Four uprights hold up the load frame of a small indoor guided cart. Each stands on a flat steel deck 97.5 mm above the floor and carries the corner of a frame of 20 mm square steel tube whose underside is 426 mm above the floor. The load at rest is 735 N in all, spread over the frame; a hard stop pushes the frame sideways with 125 N, shared by the four. Deck, uprights and frame become one permanent structure. The deck has a 5.5 mm hole under the middle of each upright. The yearly need is 600.

The heights leave 426 − 97.5 = 328.5 mm to span. I use the same 20 mm square tube as the frame above, in S235 with a 1.2 mm wall, so the faces line up for welding and one stock size serves both.

Strength is ample. The section has 86 mm² of steel, so even all 735 N on one post gives under 9 MPa. In a hard stop each post takes 31 N at its top; even as a free-standing cantilever that is 10 N m on 499 mm³, or 21 MPa.

The post is therefore just a length sawn square at both ends, with no holes or notches; the hole in the deck vents it during welding and in the coating oven. Equal length matters more than anything else here, since the four posts set the frame level before it is welded, so all four are sawn against one stop. Square ends make them stand upright. It is powder coated with the rest of the frame.

The part in CadQuery (millimetres):

```python
"""Post, upright along Z. Z = 0 is the middle of its length, 261.75 mm above the floor."""

import cadquery as cq

SHELL_TOP = 445
FRAME_TOP = SHELL_TOP + 1  # top of the load frame, above the floor
PAN_T = 2.5
CASTOR_H = 95
UNDER_Z = CASTOR_H
DECK_Z = UNDER_Z + PAN_T  # top of the deck, above the floor
TUBE = 20
TUBE_WALL = 1.2
TUBE_R = 2.4
POST_L = FRAME_TOP - TUBE - DECK_Z


def rounded_bar(width, r, length):
    return cq.Workplane("XY").box(width, width, length).edges("|Z").fillet(r)


def tube(length):
    bore = rounded_bar(TUBE - 2 * TUBE_WALL, TUBE_R - TUBE_WALL, length)
    return rounded_bar(TUBE, TUBE_R, length).cut(bore)


def make_post():
    return tube(POST_L)


result = make_post()
```
